An outdoor isolator leaves the factory with its four M25 x 1.5 conduit entries blanked, and the installer takes out only the blanks he needs, with a screwdriver. Each entry has 6.5 mm of thread behind a flat round pad of 32 mm, with 20 mm of free depth from the pad's face; neighbouring entries are 44 mm apart, and a blank may stand out 16.5 mm. Between blank and pad lies a rubber washer, 30 mm outside, 24 mm inside and 2 mm thick, which must be squeezed to 1.6 mm for IP65, must not drop off a loose blank, and has to seal in rain and sun at −25 to +40 °C; at four a box, that makes 400,000 blanks a year.

A blank has to press its washer evenly and come out with a screwdriver. At 400,000 a year it is injection moulded in PC V0, with the thread formed in the tool.

- **Flange.** It is 30 mm across, so it covers the whole washer and stays on the 32 mm pad. It is 2.5 mm thick and, with the washer, stands out 4.1 mm.
- **Neck.** A 24 mm relief, 1.6 mm long, sits under the flange. The washer lies there, and the 25 mm thread below keeps it from falling off. The relief is an undercut, so two jaws open sideways to free it.
- **Thread.** It is 14.4 mm long and fills all 6.5 mm of the entry's thread.
- **Hollow.** A 20 mm bore from the inner end leaves 2.5 mm to the thread's crest, like the flange. A solid 25 mm plug would cool slowly and sink.
- **Slot.** It measures 11 x 1.2 mm and is 1.4 mm deep, which leaves 1.1 mm of closed face beneath.

The part in CadQuery (millimetres):

```python
"""Conduit plug."""

import cadquery as cq

DRAFT = 0.5
WALL = 2.5
ENTRY_D = 25
PLUG_D, PLUG_T, PLUG_L, PLUG_NECK_D = 30, 2.5, 16, 24
WASHER_FITTED = 1.6

plug = (
    cq.Workplane("XY")
    .circle(PLUG_D / 2)
    .extrude(PLUG_T, taper=2)
    .faces(">Z")
    .edges()
    .fillet(0.7)
)

# the thread's relief keeps the washer
neck = cq.Workplane("XY").circle(PLUG_NECK_D / 2).extrude(-WASHER_FITTED)
entry = (
    cq.Workplane("XY", origin=(0, 0, -WASHER_FITTED))
    .circle(ENTRY_D / 2)
    .extrude(WASHER_FITTED - PLUG_L)
    .faces("<Z")
    .edges()
    .chamfer(0.8)
)
bore = (
    cq.Workplane("XY", origin=(0, 0, -PLUG_L))
    .circle(ENTRY_D / 2 - WALL)
    .extrude(PLUG_L, taper=DRAFT)
)
plug = plug.union(neck).union(entry).cut(bore)

plug = plug.faces(">Z").workplane().rect(11, 1.2).cutBlind(-1.4, taper=DRAFT)

result = plug
```
